We need the outermost cup of the moving electrode in a variable vacuum capacitor. Ten moving cups slide 21 mm together, in and out of ten fixed ones, without touching.

Measure from the plane behind the cup's floor:

- **Behind, at 0:** two flat copper rings, 16 to 20 mm and 51 to 55 mm in diameter, to which the cup is joined. A 15.94 mm post centres it roughly, and a grooved jig holds its rim true during brazing.
- **On its floor:** the next moving cup, 53.6 mm across. All ten floors share 3 mm.
- **Inside its wall:** a fixed cup, 54.8 mm across, whose rim comes to 4.5 mm at full mesh. There we need 12 mm of overlap and a 0.3 mm gap.
- **Around it at full mesh:** a live wall 64.5 mm across, and live metal from 21 mm onward.

The test is 5 kV peak in vacuum, at 20 kV/mm. After play in the slide, which moves the rim by up to 0.047 mm, 0.003 mm of the gap is left for errors in both electrodes. The capacitor carries 15 A rms. Make 500 a year.

A 0.3 mm gap would miss the 5 kV test: 0.3 − 5 / 20 − 0.047 = 0.003 mm, and no drawn cup is that true. So I depart from the brief and open this gap to 0.325 mm. That leaves 0.028 mm for errors and costs this gap 8% of its capacitance.

The fixed cup then sets the bore: 54.8 + 2 × 0.325 = 55.45 mm. Its rim stops at 4.5 mm, so 12 mm of overlap puts this cup's rim at 16.5 mm.

Ten floors in 3 mm allow 0.3 mm each. I draw the cup from a copper disc and keep the wall at 0.3 mm too, which makes it 56.05 mm outside and leaves 4.225 mm to the live wall. The disc is about √(56.05² + 4 × 56.05 × 16.5) = 83 mm across, 1.5 times the cup, so one draw is enough. The gap demands a very round cup, so the tools are ground.

The gaps further in fall short alike, and this cup can't mend them. I ask the designers of the other cups to open those to 0.325 mm too. The 54.8 mm fixed cup stays as it is, the next moving cup shrinks by 0.05 mm to 53.55 mm, and each cup further in shrinks by 0.05 mm more than the one around it. Until that is done, the capacitor still misses the test. With every gap open, it loses about 9% of its capacitance at full mesh, which the lead engineer must accept or win back with more overlap.

The inside corner has a 1.2 mm radius, four times the sheet, so that the copper draws without tearing. Outside, the floor stays flat to 53.05 mm, which still lands on the outer ring for brazing. A 16 mm hole fits the post with 0.03 mm all round. That play alone would use up the room for errors, so the jig, not the post, sets the rim.

Oxygen-free copper conducts well, draws easily and gives off little gas in the sealed vacuum.

The part in build123d (millimetres):

```python
"""Moving cup A, the outermost. Z = 0 is the floor's inner face, 0.3 mm above the plane behind the floor."""

from build123d import *

CUP_D = 56.05
CUP_T = 0.3
GAP = 0.325  # 5 kV takes 0.25 and the slide's play 0.047; the rest is for errors in both electrodes
CUP_H = 16.5
CUP_CORNER = 1.2
CUP_HOLE = 16


def rounded(points, radii):
    with BuildLine() as line:
        FilletPolyline(*points, radius=radii)
    return line.wire()


def spun(profile, wall):
    """Sheet of one thickness that lies on the outside of a mandrel's profile."""
    mandrel = rounded(*profile)
    with BuildPart() as shell:
        with BuildSketch(Plane.XZ):
            make_face(mandrel.offset_2d(wall, side=Side.RIGHT).edges())
        revolve()
    return shell.part


def cup_profile(ring):
    """Rings count inward: even ones move, odd ones are fixed. The floors stack, and the rims end level."""
    r = CUP_D / 2 - CUP_T - ring * (CUP_T + GAP)
    return [(0, 0), (r, 0), (r, CUP_H - cup_floor(ring // 2))], CUP_CORNER


def cup_floor(n):
    return (n + 1) * CUP_T


n = 0
ring = 2 * n

with BuildPart() as body:
    add(spun(cup_profile(ring), CUP_T))
    Hole(CUP_HOLE / 2)

result = body.part
```
